The rear of each large joint needs a cover over its drive board. It comes off whenever the joint is exchanged, and has to survive knocks, dust and hot weld spatter (IP54). Quantity: 3,000 a year.

Measure from the joint's output face, z = 0. The housing is 121 mm across and ends in a plane that crosses the axis at z = 127 and rises 15° toward the side branch. A soft seal lies on that rim, to be held 2.2 mm high along the axis; its outside is 120.6 mm across, seen along the axis. Three posts with M3 threads end at z = 152, 50 mm from the axis, at 60°, 180° and 300° from the branch. Their screws get 6 mm sealing washers. Between the posts, wires bow up to z = 155 within 50 mm of the axis.

Hot spatter would mark or pierce a plastic cover, so this is a die casting in A380, painted. The wall is 2.5 mm in crown and skirt, 1.9 mm under the crown's grooves, and the skirt has 1.5° of draft. The crown lies at z = 162, so its inner face at 159.5 clears the wires by 4.5 mm.

Three bosses reach down from the crown and stand on the posts at z = 152. They, not the fitter's hand, set the seal's 2.2 mm. The skirt laps 2 mm down over the housing, so dust and splashes do not meet the seal directly, and a bead forms that edge. Beside the seal and the housing the bead is only 1.3 mm thick, and 1.1 mm at the gate's flat: the cover's thinnest place, where a knock tells most.

Screw holes and washer seats are cast with taper, which leaves no drilling. The washers sit 3.5 mm deep. A small flat on the bead lets the gate be ground off cleanly. The crown has shallow grooves round a plain badge field. Upright sides would drag in the die, so theirs have 10° of draft, which narrows each groove from 2 mm at the top to 1.8 mm at its floor.

CAD program (CadQuery, mm):

```python
"""Large cap."""

import math
import cadquery as cq

CLEAR = {2: 2.4, 2.5: 2.9, 3: 3.4, 4: 4.5, 5: 5.5, 6: 6.6, 8: 9}
RIM_SLANT = 15
CAP_FOAM_FITTED = 2.2
CAP_WASHER = (3.2, 6, 0.5)
CAP_LAP, CAP_BEAD, CAP_SCREW_SINK, GATE_FLAT = 2, 5, 3.5, 0.2
WAVE_WASHER, SPIGOT = 1, 2

barrel_r, rim = 60.5, 127
cap_top, cap_round, cap_wall, standoff_r, standoff = 162, 7, 2.5, 50, 50
flange, spline, bearing_width, brim = 12, 10, 20, 3
front_plate, rear_bearing = 5, (25, 37, 7)
stator_length = 39

# Stations along the module's axis
spline_back = flange + spline
outer_front = spline_back + 1
brim_front = outer_front + bearing_width
brim_back = brim_front + brim
shoulder = brim_back + front_plate
stator_at = shoulder + 1.5
stator_back = stator_at + stator_length
sleeve_end = stator_back + 0.5 + SPIGOT
rear_bearing_at = sleeve_end + WAVE_WASHER
back = rear_bearing_at + rear_bearing[2]

CAP_GROOVE, CAP_GROOVE_PITCH, CAP_GROOVE_DEPTH, CAP_FIELD_R, CAP_BADGE = 2, 4.5, 0.6, 52, (64, 22)
STANDOFF_ANGLE = 60


def tan(degrees):
    return math.tan(math.radians(degrees))


def rim_plane(lift=0):
    return cq.Plane(cq.Location((0, 0, rim + lift), (0, -RIM_SLANT, 0)))


def rim_oval(r, lift=0):
    """A circle of radius r, seen along the axis, on the slanted rim."""
    return cq.Workplane(rim_plane(lift)).ellipse(r / math.cos(math.radians(RIM_SLANT)), r).val()


def cap_dome(wall):
    """The cap's crown and skirt down to the slanted rim, wall inside the outer face."""
    foot, top, r = rim - barrel_r / 2, cap_top - wall, barrel_r + 0.9 - wall
    above_rim = cq.Workplane(rim_plane()).rect(200, 200).extrude(100)
    return (
        cq.Workplane("XZ")
        .polyline([(0, foot), (r, foot), (r - (top - foot) * tan(1.5), top), (0, top)])
        .close()
        .revolve(360, (0, 0, 0), (0, 1, 0))
        .edges(">Z")
        .fillet(max(cap_round - wall, 1.5))
        .intersect(above_rim)
    )


def cap_grooves():
    """Diagonal grooves in a round field, around the badge."""
    crown = cq.Workplane("XY", origin=(0, 0, cap_top))
    draft = 10  # draft, to leave the die
    field = crown.circle(CAP_FIELD_R).extrude(-CAP_GROOVE_DEPTH, taper=draft)
    badge = crown.slot2D(*CAP_BADGE).extrude(-CAP_GROOVE_DEPTH, taper=-draft)
    return (
        crown.transformed(rotate=(0, 0, 45))
        .rarray(CAP_GROOVE_PITCH, 1, 23, 1)
        .rect(CAP_GROOVE, 2 * barrel_r)
        .extrude(-CAP_GROOVE_DEPTH, taper=draft)
        .intersect(field)
        .cut(badge)
    )


def standoff_cones(r_bottom, r_top, depth):
    """Tapered holes over the standoffs, down from the crown."""
    cone = cq.Solid.makeCone(r_bottom, r_top, depth, cq.Vector(0, 0, -depth))
    return (
        cq.Workplane("XY", origin=(0, 0, cap_top))
        .polarArray(standoff_r, STANDOFF_ANGLE, 360, 3)
        .eachpoint(lambda place: cone.moved(place), useLocalCoordinates=True)
    )


def cap_skin():
    bead = barrel_r + 1.7
    lap = cq.Solid.makeLoft(
        [rim_oval(bead, -CAP_LAP), rim_oval(bead - 0.1, CAP_BEAD - CAP_LAP), rim_oval(bead - 2.5, CAP_BEAD)], True
    )
    # where the gate is ground off
    gate = cq.Workplane("XY").box(200, 10, 200, centered=(True, False, True)).translate((0, bead - GATE_FLAT, rim))
    return (
        cap_dome(0)
        .union(lap)
        .cut(gate)
        .cut(cap_grooves())
        .cut(standoff_cones(CAP_WASHER[1] / 2 + 0.15, CAP_WASHER[1] / 2 + 0.5, CAP_SCREW_SINK))
        .cut(standoff_cones(CLEAR[3] / 2, CLEAR[3] / 2 + 0.4, cap_top - back - standoff))
    )


def cap_room():
    pads = (
        cq.Workplane("XY", origin=(0, 0, back + standoff))
        .polarArray(standoff_r + 6, STANDOFF_ANGLE, 360, 3)
        .slot2D(12 + 9, 9)
        .extrude(cap_top - back - standoff, taper=-4)
    )
    lap = cq.Solid.makeLoft(
        [rim_oval(barrel_r + 0.45, -CAP_LAP - 1), rim_oval(barrel_r + 0.2, CAP_FOAM_FITTED)], True
    )
    return cap_dome(cap_wall).cut(pads).union(lap)


result = cap_skin().cut(cap_room())
```
